Needed: the swivelling body that holds the front wheel of a floor-cleaning robot. Datum: the swivel axis and the floor.

- Wheel: 25 mm in diameter, 20.4 mm wide over its hub, on a steel pin 2 mm in diameter and 28 mm long. The pin lies 12.5 mm up and 7 mm behind the swivel axis.
- A steel stem, 4.24 mm in diameter with a head 7 mm across and 1.2 mm high, stands on the swivel axis and must turn with this part.
- The robot's ABS underside has a round pocket, 40.8 mm in diameter at z 9 and about 40.1 mm at z 28, with its ceiling at z 31.6. A thrust face 8.4 mm in diameter stands at z 31.2.
- Load: up to 18 N, half of the loaded robot's weight. Endless swivel, no lubrication.
- Hair and grit get in. The wheel must come out for cleaning without tools.
- 30,000 a year.

This part turns dry against ABS and has to flex each time the wheel is taken out. Acetal does both: it slides well and springs back. It is injection moulded.

The body is a round cup of 39.2 mm, which nearly fills the pocket and leaves little room for hair. It is cored out from above to walls of about 2 mm. A slot, 21 mm wide and open to the rear, takes the wheel.

The axle's seats open downward through a throat, which lets the 2 mm pin snap in and be pulled out. A throat of 1.6 mm along the whole seat would be too tight for fingers: each lip would have to give 0.2 mm, but the slot's wall and the floor back it, so it cannot bend, only yield. At 65 MPa on 3.6 × 0.4 mm that is 94 N sideways on each of the four lips, and a pull of about half their sum, some 200 N. So the throat is 1.9 mm only at the pin's ends, where it grips about 1 mm of each, and at least 2.1 mm over the rest. Each lip gives 0.05 mm, at 65 MPa × 1 × 0.4 mm = 26 N, and the pull is 4 × 26 N / 2, about 50 N. With one end drawn first it is 26 N at that end, or about 30 N at the wheel's edge. Fingers can do that, as the wheel stands 7.5 mm out of the body. The throat widens again close below the pin, so that a slight tilt frees an end. The lips will wear and grip less, but they carry only the wheel's few grams when the robot is lifted. Each seat holds about 3.6 mm of pin: 9 N / (2 × 3.6) = 1.3 MPa, which is low.

On top, a neck of 8 mm bears on the thrust face, keeping friction at a small radius. Its 4.16 mm bore grips the stem by 0.08 mm, and a shallow counterbore seats the head.

The model, in CadQuery:

```python
"""Caster body."""

import cadquery as cq

DRAFT = 1.0
CORNER = 1
WIDE_CORNER = 1.2
PIN_D = 2
CASTER_R = 19.6
CASTER_TRAIL = 7
CASTER_WHEEL_D, CASTER_WHEEL_W, CASTER_AXLE_L = 25, 20, 28
CASTER_POCKET_TOP = 26
CASTER_TOP = 31.2
SHAFT_D = 3.96


def turned(profile):
    """A profile of radii and heights, revolved about z."""
    solid = cq.Workplane("XZ").placeSketch(profile).revolve(360, (0, 0, 0), (0, 1, 0))
    return solid.rotate((0, 0, 0), (0, 0, 1), -90)


def along_x(length):
    """A workplane in y and z at the axle, from which to extrude that length along x."""
    return cq.Workplane("YZ", origin=(-length / 2, -CASTER_TRAIL, 0))


def axle_seat(z, mouth, length):
    """A seat into which a pin snaps from below."""
    slot = (
        along_x(length)
        .polyline([(-0.95, z), (-0.95, z - 0.6), (-1, z - 1), (-1.15, mouth), (1.15, mouth), (1, z - 1), (0.95, z - 0.6), (0.95, z)])
        .close()
        .extrude(length)
    )
    pin = along_x(length).center(0, z).circle((PIN_D + 0.02) / 2).extrude(length)
    return slot.union(pin)


def wheel(grow, top):
    """The room for the wheel, open to the back, narrowing towards the top."""
    y0, y1 = -2 * CASTER_R, CASTER_WHEEL_D / 2 - CASTER_TRAIL + 1 + grow
    outline = cq.Sketch().rect(CASTER_WHEEL_W + 1 + 2 * grow, y1 - y0).vertices().fillet(4 + grow).reset()
    return cq.Workplane("XY", origin=(0, (y0 + y1) / 2, 5)).placeSketch(outline).extrude(top - 5, taper=DRAFT)


room_profile = (
    cq.Sketch()
    .polygon([(0, 9.5), (CASTER_R - 5.5, 9.5), (CASTER_R - 2.2, 12.6), (CASTER_R - 1.8, CASTER_TOP), (0, CASTER_TOP), (0, 9.5)])
    .vertices("not (<X or >X)")
    .fillet(WIDE_CORNER)
    .reset()
)
axle_housing = (
    cq.Workplane("XY", origin=(0, -CASTER_TRAIL, 5))
    .rect(CASTER_AXLE_L + 4, 4.4)
    .extrude(CASTER_WHEEL_D / 2 + 3 - 5, taper=DRAFT)
)
room = (
    turned(room_profile)
    .cut(wheel(2, CASTER_POCKET_TOP + 2))
    .cut(axle_housing)
    .cut(cq.Workplane("XY", origin=(0, 0, 5)).circle(4).extrude(CASTER_TOP - 5))
)

body_profile = cq.Sketch().polygon([
    (0, 7.5),
    (CASTER_R - 4.8, 7.5),
    (CASTER_R - 2, 9),
    (CASTER_R - 0.3, 11.6),
    (CASTER_R, CASTER_POCKET_TOP + 2),
    (4, CASTER_POCKET_TOP + 2),
    (4, CASTER_TOP - 0.05),
    (0, CASTER_TOP - 0.05),
    (0, 7.5),
])
easing_l = CASTER_AXLE_L - 2.4
easing = (
    along_x(easing_l)
    .polyline([(-1.05, CASTER_WHEEL_D / 2), (-1.2, 7), (1.2, 7), (1.05, CASTER_WHEEL_D / 2)])
    .close()
    .extrude(easing_l)
)
shaft_plane = cq.Workplane("XY", origin=(0, 0, CASTER_POCKET_TOP))
body = (
    turned(body_profile)
    .cut(room)
    .cut(wheel(0, CASTER_POCKET_TOP).faces(">Z").edges().fillet(CORNER))
    .cut(axle_seat(CASTER_WHEEL_D / 2, 7, CASTER_AXLE_L + 0.4))
    .cut(easing)  # leaves lips only at the pin's ends, so that fingers can pull it out
    .cut(shaft_plane.circle(7.4 / 2).extrude(0.6))
    .cut(shaft_plane.circle((SHAFT_D + 0.2) / 2).extrude(CASTER_TOP - CASTER_POCKET_TOP))
)

result = body
```
